A robot arm stands on a steel column, and this piece joins the arm's foot to the column's upper end; 200 are needed a year, for indoor halls. Measured from the arm's vertical axis, the flat foot covers x −277 to 190 and y ±200 mm and takes M16 bolts at x −242 and 150, y ±162, with nuts underneath, while the column is a 250 × 150 mm hollow section centred at x −42, its long side along x. Fast moves tip the arm with up to 2 kN m in any direction, and a rare run into an end stop does so with about 5.5 kN m.

The piece has to spread four bolts that stand well outside the column. A flat plate does it: S235, laser-cut, which welds readily to the column. At 485 × 410 mm it shows 5 to 10 mm along each side of the foot.

The bolts sit at least 67 mm beyond the column's ends and 87 mm beyond its sides, so the nuts are free for a spanner. Tipping about the column's far edge, 2 kN m pulls 2,000 / 0.237 = 8.4 kN on one pair. Over 87 mm, and counting only a 250 mm strip of the 12 mm plate, that is 122 MPa. Tipped lengthwise, with 75 mm of overhang and a 150 mm strip, it is 128.

The end-stop case gives up to 350 MPa on such a strip, above yield, or at most 173 if the whole width shares it. The plate may therefore bend in a crash, and is checked after one. The holes are 18 mm, and the edges have 0.5 mm chamfers. There is also a 40 mm hole on the arm's axis.

The model, in FreeCAD:

```python
"""Top plate."""

import FreeCAD as App
import Part
from FreeCAD import Vector

EDGE_BREAK = 0.5
CLEARANCE = {3: 3.4, 4: 4.5, 5: 5.5, 6: 6.6, 8: 9, 10: 11, 12: 13.5, 16: 18}  # ISO 273 medium, but for M16, where that is 17.5
CENTRE = [(0, 0)]


def corners(half_x, half_y, about=(0, 0)):
    return [(about[0] + i * half_x, about[1] + j * half_y) for i, j in ((1, -1), (1, 1), (-1, 1), (-1, -1))]


def make_plate(oblong, thick, *holes, edge):
    """A flat piece with round holes, given as (spots, diameter), and a chamfer round both faces."""
    x0, x1, y0, y1, r = oblong
    plate = Part.makeBox(x1 - x0, y1 - y0, thick, Vector(x0, y0, 0))
    uprights = [e for e in plate.Edges if abs(e.CenterOfMass.z - thick / 2) < 0.01]
    plate = plate.makeFillet(r, uprights)
    rims = [e for e in plate.Edges if abs(e.CenterOfMass.z - thick / 2) > 0.01]
    plate = plate.makeChamfer(edge, rims)
    drills = [Part.makeCylinder(d / 2, thick + 2, Vector(x, y, -1)) for spots, d in holes for x, y in spots]
    return plate.cut(drills)


TOP_PLATE, TOP_PLATE_THICK = (-285, 200, -205, 205, 5), 12
FOOT_BOLTS = corners(196, 162, (-46, 0))

result = make_plate(TOP_PLATE, TOP_PLATE_THICK, (FOOT_BOLTS, CLEARANCE[16]), (CENTRE, 40), edge=EDGE_BREAK)
Part.show(result)
```
